The rear end of a 400 W servo motor needs a part that carries the rear bearing and joins the brake to the motor's body.

Datum: the body's rear face; depths run rearward.
- Body: a 74 mm square with corners cut by 10, a bore of 69.04, and four M4 threads at the corners on an 82 circle.
- Bearing: 15 x 28 x 7, from 2 ahead of the datum to 5 behind it. Its outer ring must slide, pushed forward by a wave washer that is 0.7 high when fitted.
- Brake: seats at depth 8.5, with a 25 mm spigot 2.5 long. Its flange has the body's outline, and the same M4 screws pass through it.
- The motor slides into a 94 mm bore.
- Load: about 45 N on the bearing, and 1.9 N m from the brake.
- The rotor has 0.5 mm of air round it.
- 3,000 a year.

Three round fits have to line up here: body, bearing and brake. With 0.5 mm of air round the rotor, I finish the 69 mm spigot and the bearing's seat in one set-up. The brake's 25 mm pilot is bored from the other side, with the part centred on its spigot.

The seat is 28.02 across, so the ring can slide, and 7.7 deep, which holds the bearing and its washer. Behind it stays a web 2.8 thick, whose 25 mm hole leaves a shoulder 1.5 wide for the washer to push on. The brake's spigot takes 2.5 of those 2.8, so it stays clear of the washer.

The body is 8.5 thick and keeps the motor's outline. Its corners lie on a 91.6 mm circle, 1.2 inside the bore that the motor enters. Four 4.5 mm holes let one set of screws clamp brake, shield and body.

It is a plain block in A356, gravity die cast. For 3,000 a year the die is cheap, and it saves sawing and milling the outline.

The part in FreeCAD (millimetres):

```python
"""Large motor shield. The datum, the body's rear face, is z = -42, and depths run toward -z."""

import math
import FreeCAD as App
import Part
from FreeCAD import Vector


def polar(r, angle, about=(0, 0)):
    return about[0] + r * math.cos(math.radians(angle)), about[1] + r * math.sin(math.radians(angle))


def circle_of(count, d, start=0):
    return [polar(d / 2, start + 360 * k / count) for k in range(count)]


DRAFT = 1.5
STOCK = 1.5
LEAD = 0.5
SLIP = 0.02  # a ring that slides or is bonded, and a gear's or motor's pilot
CLEAR = {2.5: 2.9, 3: 3.4, 4: 4.5, 5: 5.5, 8: 9}

# 6902 bearing
bearing_d = 28
bearing_width = 7

# Large servo motor. Its mounting face is z = 0, its shaft points to +z and its sockets to +y.
square = 74
corner = 10
circle = 82
screw = 4
count = 4
stator = 69
stack = 30

length = bearing_width + stack + 5
shield_end = length + bearing_width + 1.5
brake_pilot = bearing_d - 3
rear_holes = circle_of(count, circle, 45)

SPIGOT = 2
WAVE_ROOM = 0.7


def drafted(half):
    """A square block from the shield's end to the datum, its half width given at the stock's end."""
    slope = math.tan(math.radians(DRAFT))
    low = half - STOCK * slope
    high = half - (STOCK + shield_end - length) * slope
    block = Part.makeWedge(-low, -shield_end, -low, -high, -high, low, -length, low, high, high)
    return block.rotated(Vector(0, 0, 0), Vector(1, 0, 0), 90)


def turned(profile):
    """The solid of a (radius, height) profile about the z axis."""
    points = [Vector(r, 0, z) for r, z in profile]
    face = Part.Face(Part.makePolygon(points + points[:1]))
    return face.revolve(Vector(0, 0, 0), Vector(0, 0, 1), 360)


# The octagonal body is a square with its corners cut by a second square at 45 degrees
across = (square - corner) / math.sqrt(2)
diagonal = drafted(across).rotated(Vector(0, 0, 0), Vector(0, 0, 1), 45)
body = drafted(square / 2).common(diagonal)

nose = SPIGOT - length
spigot = Part.makeCylinder(stator / 2, SPIGOT + 1, Vector(0, 0, -length - 1))
shield = body.fuse(spigot).removeSplitter()

# Bearing seat and brake pilot, each with a lead at its mouth
seat = nose - bearing_width - WAVE_ROOM
bearing_r = (bearing_d + SLIP) / 2
pilot_r = brake_pilot / 2
bore = turned([
    (0, -shield_end - 0.5),
    (pilot_r + LEAD, -shield_end - 0.5),
    (pilot_r + LEAD, -shield_end),
    (pilot_r, -shield_end + LEAD),
    (pilot_r, seat),
    (bearing_r, seat),
    (bearing_r, nose - LEAD),
    (bearing_r + LEAD, nose),
    (bearing_r + LEAD, nose + 0.5),
    (0, nose + 0.5),
])

holes = [
    Part.makeCylinder(CLEAR[screw] / 2, shield_end - length + 1, Vector(x, y, -shield_end - 0.5))
    for x, y in rear_holes
]

shield = shield.cut([bore] + holes)

result = shield
Part.show(result)
```
